Cover the two control terminals at one end of a contactor, finger-safe. Positions are from the contactor's centre (x across, y outward) and its rear face (z).

- **Terminal cells:** outer faces at x 19.3 and y 39.1, tops at z 44.4. A catch on each side, at y 35.5 and z 32 to 34, stands out to x 20.05 and is 3 mm wide.
- **Screws:** at x 14.5, y 35.5, heads 6.4 mm across. They must be reachable but not fall out.
- **Wires:** up to 2.5 mm2, from the end, between z 36.8 and 40.
- **Upper housing:** a loop 10.2 mm wide reaches y 38.8, and shoulders 18.4 mm wide reach y 35.4. Both come in from the front. Its side wings leave 41.2 mm, and its end face is at y 31.5.
- **Hook of the base:** at x 0, z 38 to 41. A screwdriver must reach it from the end to free the housing.

Nothing may stand beyond y 40.5. 600,000 a year.

The shroud has to spring over two catches, so it is unfilled PA6 in a V0 grade, injection moulded with slides for the side openings.

It is 40.8 mm wide outside and 38.9 mm inside. Each thin side wall must give 0.6 mm to pass a catch. A slit 0.8 mm wide, from the rim up to z 41, frees it from the end wall. The catch then sits in a 3.4 mm window.

The screwdriver holes are 6.2 mm, smaller than the heads. The roof is 2.6 mm thick, which keeps a finger further from them. The wire entries are 7.6 x 3.2 mm, wide enough for a wire on each side of the screw.

The roof is cut out for the loop and its shoulders. A window of 4.5 x 3 mm in the end wall lets a blade press the hook in.

The model, in CadQuery:

```python
"""Coil shroud."""

import cadquery as cq

WIDTH = 45
HEIGHT = 81
BODY_H = 63
SEAM = 32
STEP = 47
WALL = 1.6
DRAFT = 0.5
PLAY = 0.2
END_PLAY = 0.1
RAIL_SEAT = 4.5
FLOOR = RAIL_SEAT + WALL
CUSHION_T = 2
SQUEEZE = 0.7
HOOK_Z = (38, 41)
RELEASE_W = 4.5
YOKE = 7
CORE_Z = FLOOR + CUSHION_T - SQUEEZE
FLANGE_T = 1.2
COIL_Z = (CORE_Z + YOKE + FLANGE_T, SEAM - WALL)
COIL_X = 14.5
COIL_Y = 35.5
COIL_HOLE = 6.2
SHROUD_W, SHROUD_INSIDE, SHROUD_ROOF, ENTRY_W, ENTRY_Z = 40.8, 38.9, STEP - 2.6, 7.6, (36.9, 40.1)
SHOULDER_W = 18.4
SHOULDER_Y = 35.4
LOOP_W = 10.2
LOOP_Y = 38.7
CELL_X = (9.7, 19.3)
CELL_Y = (31.9, 39.1)
CATCH_W = 3
CATCH_WINDOW_Z = (SEAM - END_PLAY, SEAM + 2 + PLAY)
SLIT_Y, SLIT_Z = (38.3, 39.1), (COIL_Z[1], 41)


def span(size, middle=0):
    return middle - size / 2, middle + size / 2


def pad(x, y, z, taper=0):
    """A block that spans x and y at z[0] and narrows toward z[1] by the taper."""
    return (
        cq.Workplane("XY", origin=(sum(x) / 2, sum(y) / 2, z[0]))
        .rect(x[1] - x[0], y[1] - y[0])
        .extrude(z[1] - z[0], taper=taper)
    )


roof = (SHROUD_ROOF - PLAY, STEP)
shroud = (
    pad(span(SHROUD_W), (BODY_H / 2 + PLAY, HEIGHT / 2), (COIL_Z[1], STEP), DRAFT)
    .faces(">Z")
    .edges(">Y")
    .fillet(0.8)
    .cut(pad(span(SHROUD_INSIDE), (0, CELL_Y[1] + PLAY), (COIL_Z[1], SHROUD_ROOF), DRAFT))
)

# Openings for the loop and its shoulders, screwdriver and wire; the thick roof keeps the screw's head from a finger
shoulders = pad(span(SHOULDER_W + 2 * PLAY), (0, SHOULDER_Y + PLAY), roof).edges("|Z").fillet(1)
loop = pad(span(LOOP_W + 1.2), (0, LOOP_Y + PLAY), roof).edges("|Z").fillet(1.4)
screwdriver = (
    cq.Workplane("YX", origin=(COIL_X, COIL_Y, STEP))
    .circle(COIL_HOLE / 2)
    .extrude(roof[1] - roof[0], taper=DRAFT)
)
entry = pad(span(ENTRY_W, COIL_X), (CELL_Y[1], HEIGHT), ENTRY_Z)

# A blade through this window frees the base's hook, to change the coil
release = pad(span(RELEASE_W), (CELL_Y[1], HEIGHT), HOOK_Z)

# Window for the bobbin's catch, and a slit that lets the side wall spring over it
catch_window = pad((CELL_X[1], WIDTH), span(CATCH_W + 2 * PLAY, COIL_Y), CATCH_WINDOW_Z)
slit = pad((CELL_X[1], WIDTH), SLIT_Y, SLIT_Z)

shroud = shroud.cut(shoulders).cut(loop).cut(release)
for opening in (screwdriver, entry, catch_window, slit):
    shroud = shroud.cut(opening).cut(opening.mirror("YZ"))

result = shroud
```
